This cover closes the rear right corner of a medical cart, between body and deck, beside a folding mast. x runs from the centre plane, y forward from the rear face, z from the floor.

- Body below: top edge at z 732, rear at y 0, flank at x 213, corner radius 42.
- Cover of the mast's hinge, behind: its foot runs from x 82 to 172, ends at y -1 and has its top at z 752.
- Deck above: lower edge at z 827, rear at y 45, flank at x 212. Its well for the mast has a front wall at y 128; the well's side runs from x 138 at the rear to x 124 there. Corner radii: 42 at the flank, 26 at the well's rear corner, 30 at its front one.
- The left cover meets it at x 0. A side strip's edge runs from y 150 at z 734 to y 136 at z 825.
- Steel plate: top at z 794, M4 threads at (60, 185) and (180, 146).
- The mast, 90 mm wide, swings down through the well's floor.
- Fingertips must get under the deck's edge at the well's front wall.
- 30 a year; wiped daily.

Walls, a stepped ledge, a recess and a screwed foot meet in one small corner. A formed sheet could not hold them all, and 30 a year don't justify a mould. The cover is therefore printed in PA12 and painted.

A 3 mm wall follows the deck's outline from z 734 to 825, which leaves 2 mm seams above and below. At the bottom a ledge with a 3 mm top and rim steps back to y 1 and closes the gap to the body. It starts at x 50, so a 100 mm slot stays open for the 90 mm mast.

The front edge slopes with the side strip, 1 mm short of it. At the centre plane the wall stops at x 0.5.

Inside, a 6 mm foot lies on the steel plate, with two 4.5 mm holes for its M4 screws.

The finger recess in the well's front wall reaches to x 86. It is 10 mm deep, starts at z 802 and is open at the top.

CAD program (FreeCAD, mm):

```python
"""Right collar."""

import math
import FreeCAD as App
import Part
from FreeCAD import Vector

X, Z = Vector(1, 0, 0), Vector(0, 0, 1)
SIDES = (1, -1)
CLEARANCE = {2.5: 2.9, 3: 3.4, 4: 4.5, 5: 5.5, 6: 6.6, 8: 9, 10: 11, 12: 13.5, 16: 17.5}
REAR_CORNER = 42
COVER_WALL = 3
SEAM = 2
WAIST = 212
WAIST_Z = 733
DECK_SEAM_Z = 826
POST_SEAM_Y = 150
DECK_REAR_Y = 45
WELL_X, WELL_Y = 138, 128
TUBE = 40
SHELF = 4
TOP_RAIL_Z = 750
TOP_PLATE_Z = TOP_RAIL_Z + TUBE + SHELF


def outline(corners):
    """A face in XY with these corners; a third number rounds its corner."""
    points, edges = [Vector(c[0], c[1], 0) for c in corners], []
    stops = []
    for k, corner in enumerate(corners):
        here, radius = points[k], corner[2] if len(corner) > 2 else 0
        if not radius:
            stops.append([here])
            continue
        back = (points[k - 1] - here).normalize()
        ahead = (points[(k + 1) % len(points)] - here).normalize()
        half = back.getAngle(ahead) / 2
        reach = radius / math.tan(half)
        middle = (back + ahead).normalize() * (radius / math.sin(half) - radius)
        stops.append([here + back * reach, here + middle, here + ahead * reach])
    for stop, following in zip(stops, stops[1:] + stops[:1]):
        if len(stop) == 3:
            edges.append(Part.Arc(*stop).toShape())
        if (stop[-1] - following[0]).Length > 1e-4:
            edges.append(Part.LineSegment(stop[-1], following[0]).toShape())
    return Part.Face(Part.Wire(edges))


def oblong(x0, y0, x1, y1, radius=0):
    return [(x0, y0, radius), (x1, y0, radius), (x1, y1, radius), (x0, y1, radius)]


def prism(corners, plane, start, end):
    """Feature: an outline on a plane, extruded from one offset to another."""
    face = outline(corners).translated(Z * start)
    return face.extrude(Z * (end - start)).transformed(plane.toMatrix())


def holes(places, diameter, depth):
    """Feature: holes that go down from each place."""
    return [Part.makeCylinder(diameter / 2, depth, place - Z * depth) for place in places]


FLAT = App.Placement()  # outlines in x and y; offsets run toward +z
FRONT = App.Placement(Vector(0, 0, 0), App.Rotation(X, 90))  # outlines in x and z; offsets run toward -y
SIDE = App.Placement(Vector(0, 0, 0), App.Rotation(Vector(1, 1, 1), 120))  # outlines in y and z; offsets run toward +x
GAP = SEAM / 2
STRIP_TOE = 626
STRIP_TIP = 638
NAME_STRIP = [(POST_SEAM_Y, WAIST_Z + GAP), (STRIP_TOE, WAIST_Z + GAP, 55), (STRIP_TIP, DECK_SEAM_Z - GAP), (POST_SEAM_Y - 14, DECK_SEAM_Z - GAP)]
COLLAR_FOOT, FINGER_RECESS = 6, (86, 10, 802)  # under the deck's edge: half width, depth and floor
COLLAR_SCREWS = [Vector(s * x, y, TOP_PLATE_Z + COLLAR_FOOT) for s in SIDES for x, y in ((60, 185), (180, 146))]


def make_right_collar():
    """The rear corner of the waist, with half of the mast's well."""
    def plan(inset):
        return [(0.5 - inset, WELL_Y + inset), (WELL_X - 14 + inset, WELL_Y + inset, 30 + inset), (WELL_X + inset, DECK_REAR_Y + inset, 26 - inset),
                (WAIST - inset, DECK_REAR_Y + inset, REAR_CORNER - inset), (WAIST - inset, 200), (0.5 - inset, 200)]

    collar = prism(plan(0), FLAT, WAIST_Z + GAP, DECK_SEAM_Z - GAP)
    collar = collar.fuse(prism([(50, 1), (WAIST, 1, REAR_CORNER), (WAIST, 100), (130, 100), (130, WELL_Y + 1), (50, WELL_Y + 1)], FLAT, WAIST_Z + GAP, WAIST_Z + 19)).removeSplitter()
    collar = collar.cut(prism([(53, 4), (WAIST - 3, 4, REAR_CORNER - 3), (WAIST - 3, 140), (53, 140)], FLAT, WAIST_Z, WAIST_Z + 16))
    collar = collar.cut(prism(plan(COVER_WALL), FLAT, WAIST_Z, DECK_SEAM_Z))
    collar = collar.cut(prism([(NAME_STRIP[0][0] - GAP, WAIST_Z), (250, WAIST_Z), (250, DECK_SEAM_Z), (NAME_STRIP[3][0] - GAP, DECK_SEAM_Z)], SIDE, 0, 300))
    collar = collar.fuse(prism([(40, WELL_Y + 1), (150, WELL_Y + 1), (150, 110), (WAIST - 1, 110), (WAIST - 1, 132), (WAIST - 8, 132), (WAIST - 8, 158), (100, 158), (76, 196), (40, 196)], FLAT, TOP_PLATE_Z, TOP_PLATE_Z + COLLAR_FOOT)).removeSplitter()
    collar = collar.cut(holes(COLLAR_SCREWS[:2], CLEARANCE[4], COLLAR_FOOT))
    wide, deep, floor = FINGER_RECESS
    collar = collar.fuse(prism(oblong(0.5, WELL_Y + 1, wide + COVER_WALL, WELL_Y + deep + COVER_WALL), FLAT, floor - COVER_WALL, DECK_SEAM_Z - GAP)).removeSplitter()
    collar = collar.cut(prism(oblong(-20, floor, wide, DECK_SEAM_Z + 20, 8), FRONT, -WELL_Y - deep, 1 - WELL_Y))
    return collar.removeSplitter()


result = make_right_collar()
Part.show(result)
```
